Belt tension on our conveyor is set with a hex key through a hole in the end of each side block. We want a cover that keeps dust out of that hole and comes off without tools beyond a small blade.

The block's end has an upright recess 20 mm wide, 112 mm high and 3 mm deep. The key hole is 8 mm in diameter, centred across the recess and 17 mm above its mid-height. It passes through 8 mm of metal into a pocket 24 mm high. The tensioning screw's head lies 15.4 mm in from the block's outer face.

The cover carries no load but must stay put when brushed against, and it will come off a few times a year. 200 are needed yearly, with no tooling money.

With 200 a year and no mould, sintered PA12 is the sensible choice, and it is springy enough for a snap fit. The face is 19.4 × 111.4 × 3 mm, which fills the recess flush with 0.3 mm of play all round.

A split peg holds it in the key hole itself. Its two prongs are 4 mm wide and about 2 mm thick, with barbs 9 mm across that open out behind the wall. Each prong bends in 0.5 mm over 8.6 mm, a strain of 1.5 × 2.05 × 0.5 / 8.6² = 2 %. The ramped barbs let it pull out again. The peg ends 15 mm in, 0.4 mm short of the screw's head.

A notch 4 mm wide and 3 mm high at the lower edge takes the blade. A notch only 0.6 mm high and straight through would not free the cap: the blade would meet the metal behind and have no edge to lift. So a pocket 4 mm wide, 3 mm high and 1.5 mm deep is cut into the cap's back just above the notch. A blade 0.6 mm thick, slanted upward at 55° to the hole's axis, reaches (1.5 − 0.6 × sin 55°) × tan 55° = 1.4 mm behind the face and levers its lower edge out. The cap is printed on edge so that the layers run along the prongs, not across them.

CAD program (build123d, mm):

```python
"""Take-up cap. z from its face into the block, along the split peg."""

from math import dist
from build123d import *

BEAM_H = 130
BEAM_LOW = 325
BEAM_MID = BEAM_LOW + BEAM_H / 2
BELT_T = 2
BELT_TOP = 454
DRUM_D = 90
AXIS_Z = BELT_TOP - BELT_T - DRUM_D / 2
SLIDE_T = 20
SLIDE_H = 112
CAP_T, CAP_PLAY, JACK_HOLE, PEG_BARB, PEG_W, PEG_SLIT = 3, 0.3, 8, 0.5, 4, 3.6  # the pale cap snaps into the hole for the jack's key
HEAD_WINDOW = (11, 25, 24)
Z = Vector(0, 0, 1)


def outline(points):
    """A polygon; a third number rounds that corner."""
    with BuildSketch() as sketch:
        Polygon(*[p[:2] for p in points], align=None)
        for radius in sorted({p[2] for p in points if len(p) > 2}):
            corners = [p[:2] for p in points if p[2:] == (radius,)]
            fillet([v for v in sketch.vertices() if any(dist((v.X, v.Y), c) < 1e-5 for c in corners)], radius)
    return sketch.sketch


def oblong(x0, x1, y0, y1, *radius):
    return [(x0, y0, *radius), (x1, y0, *radius), (x1, y1, *radius), (x0, y1, *radius)]


def turned(points, mode=Mode.ADD):
    """Revolves (diameter, z) points about Z."""
    revolve(Plane.XZ * outline([(d / 2, *rest) for d, *rest in points]), Axis.Z, mode=mode)


def block(x0, x1, y0, y1, z0, z1, *radius, mode=Mode.ADD):
    extrude(Plane.XY.offset(z0) * outline(oblong(x0, x1, y0, y1, *radius)), z1 - z0, dir=Z, mode=mode)


JACK_V = AXIS_Z - BEAM_MID

a, b, peg, wall = SLIDE_T / 2 - CAP_PLAY, SLIDE_H / 2 - CAP_PLAY, JACK_HOLE - CAP_PLAY, HEAD_WINDOW[0]
tip = wall + 4
with BuildPart() as cap:
    turned([(0, CAP_T), (peg, CAP_T), (peg, wall), (JACK_HOLE + 2 * PEG_BARB, wall + 0.6), (JACK_HOLE + 2 * PEG_BARB, wall + 1.2), (peg - 1, tip), (0, tip)])
    block(-PEG_W / 2, PEG_W / 2, -JACK_HOLE, JACK_HOLE, CAP_T, tip, mode=Mode.INTERSECT)
    block(-PEG_W, PEG_W, -PEG_SLIT / 2, PEG_SLIT / 2, CAP_T, tip, mode=Mode.SUBTRACT)
    block(-a, a, -b - JACK_V, b - JACK_V, 0, CAP_T)
    block(-2, 2, -b - JACK_V, 3 - b - JACK_V, 0, CAP_T, mode=Mode.SUBTRACT)  # for a blade to prise it out
    block(-2, 2, 3 - b - JACK_V, 6 - b - JACK_V, CAP_T / 2, CAP_T, mode=Mode.SUBTRACT)  # lets the blade's tip in behind the face

result = cap.part
```
